A servo turns a plastic three-way stopcock in a dosing line. This piece holds the stopcock's body and carries the servo's plate. The datum is where the stopcock's bores cross.

- Body: 11 mm across, from 7 mm behind to 8 in front. Ports of 6.4 mm go up, down and left.
- A fork 2.4 mm thick lies across the ports, 3.2 mm in front, and keeps the stopcock from coming out forward. Its two 2.9 mm tapping screws sit 10.5 mm to the right, 5 mm above and below.
- The left port takes a fitting 10.5 mm across with its clipped hose, fitted after the stopcock, from the left.
- A disc of 42 mm turns between 11 and 22 mm in front.
- The servo's plate seats 31 mm in front. Its side ears, 82.2 mm apart inside, are centred 10 mm to the right, each with an M3 screw hole 25 mm in front.
- Support: a post 16 mm behind, with two screw holes 5 mm above and below. They lie 5 mm left of the datum on some pumps and 5 mm right on others.
- Servo stall: 0.9 N m.

80 a year.

The servo's torque tries to spin the stopcock's body, so the body must be held by its ports. A cradle takes it in an 11.2 mm bore, with 6.6 mm grooves for the three ports. The upper and lower grooves hold at about 7 mm from the axis, so a stall presses about 0.9 / 0.014 = 64 N on each port.

Torque and reaction should meet in one piece. A back plate 6 mm thick joins two arms, 9 mm thick, that run forward to the servo's plate. They are 82 mm apart outside, for its ears, and leave the turning disc 1 mm on the left. Nuts trapped in their inner faces take the side screws.

A 12 mm hole in the left arm lets the fitting through with its hose and clip already on. Four pilot holes in the back, at 5 mm each way, suit both positions of the post, so one piece serves every pump.

It is printed in PLA on its back, so the cradle is open upward.

The model, in CadQuery:

```python
"""Valve holder."""

import math
import cadquery as cq

LEAD_IN = 0.5
PUSH_FIT = 0.2
M3_CLEAR = 3.4
PILOT = 2.4
NUT_FLATS, NUT_HIGH = 5.5, 2.4  # ISO 4032 M3
NUT_SLOT, NUT_GAP = NUT_FLATS + 0.3, NUT_HIGH + 0.2
COCK_D = 11
COCK_REAR = 7
PORT_D = 6.4
BRACKET_UNDER, BRACKET_OVER, BRACKET_LEFT, BRACKET_RIGHT = -16, 13, -31, 51
ARM_T, BACK_IN, BACK_OUT, BRIDGE_H, BRIDGE_OUT, ARM_LUG, ARM_STEP = 9, 10, 16, 6, 8, 24, 10
LINE_HOLE = 12  # in the left arm: a lock fitting passes with its hose and clip
CRADLE = (-8.5, 14.5, 8)
KEEPER_HOLE = (10.5, 5)
SPINE_HOLE = 5
SERVO_PLATE_IN = 31
SIDE_SCREW = 25

port, (left, right, high), top = PORT_D / 2, CRADLE, BRACKET_OVER
arm_left, arm_right = BRACKET_LEFT + ARM_T, BRACKET_RIGHT - ARM_T

part = (
    cq.Workplane("XY", origin=(0, 0, BRACKET_UNDER))
    .polyline([
        (BRACKET_LEFT, BACK_OUT),
        (BRACKET_LEFT, -SERVO_PLATE_IN),
        (arm_left, -SERVO_PLATE_IN),
        (arm_left, BACK_IN),
        (arm_right, BACK_IN),
        (arm_right, -SERVO_PLATE_IN),
        (BRACKET_RIGHT, -SERVO_PLATE_IN),
        (BRACKET_RIGHT, BACK_OUT),
    ])
    .close()
    .extrude(top - BRACKET_UNDER)
    .edges("|Z").edges("<Y").chamfer(LEAD_IN)
)

ramp = [(BACK_OUT, top), (BACK_OUT, top + BRIDGE_H), (-BRIDGE_OUT, top + BRIDGE_H), (-ARM_LUG, top)]
part = part.union(
    cq.Workplane("YZ", origin=(BRACKET_LEFT, 0, 0)).polyline(ramp).close().extrude(ARM_T)
)
step = [(BACK_IN, top), (-ARM_LUG, top), (ARM_STEP - ARM_LUG, top - ARM_STEP), (BACK_IN, top - ARM_STEP)]
part = part.cut(
    cq.Workplane("YZ", origin=(BRACKET_RIGHT, 0, 0)).polyline(step).close().extrude(-ARM_T)
)

# cradle of the stopcock
cradle_front = cq.Workplane("XZ", origin=(0, -port, 0))
cradle = (
    cq.Workplane("XY")
    .box(right - left, port + BACK_IN, 2 * high)
    .translate(((left + right) / 2, (BACK_IN - port) / 2, 0))
    .copyWorkplane(cradle_front)
    .pushPoints([(0, 0)])
    .hole(COCK_D + PUSH_FIT, port + COCK_REAR)
    .faces("<Y").edges("%CIRCLE").chamfer(LEAD_IN)
    .copyWorkplane(cradle_front)
    .pushPoints([(KEEPER_HOLE[0], -KEEPER_HOLE[1]), (KEEPER_HOLE[0], KEEPER_HOLE[1])])
    .hole(PILOT, 9)
    .cut(cq.Workplane("XY").box(2 * port + 0.2, 2 * port, 2 * high))
    .cut(cq.Workplane("XY").box(-left, 2 * port, 2 * port + 0.2).translate((left / 2, 0, 0)))
)

left_side = cq.Workplane("ZY", origin=(BRACKET_LEFT, 0, 0))
part = (
    part.union(cradle)
    .copyWorkplane(left_side)
    .pushPoints([(0, 0)])
    .hole(LINE_HOLE, ARM_T)
    .faces("<X").edges("%CIRCLE").chamfer(LEAD_IN)
    # a pair for each position of the post
    .copyWorkplane(cq.Workplane("ZX", origin=(0, BACK_OUT, 0)))
    .rarray(2 * SPINE_HOLE, 2 * SPINE_HOLE, 2, 2)
    .hole(PILOT, 8.6)
    # side screws, with their nuts let into the inner faces of the arms
    .copyWorkplane(left_side)
    .pushPoints([(0, -SIDE_SCREW)])
    .hole(M3_CLEAR, BRACKET_RIGHT - BRACKET_LEFT)
    .cut(
        cq.Workplane("YZ", origin=(arm_left - NUT_GAP, -SIDE_SCREW, 0))
        .polygon(6, NUT_SLOT / math.cos(math.radians(30)))
        .extrude(arm_right - arm_left + 2 * NUT_GAP)
    )
)

result = part
```
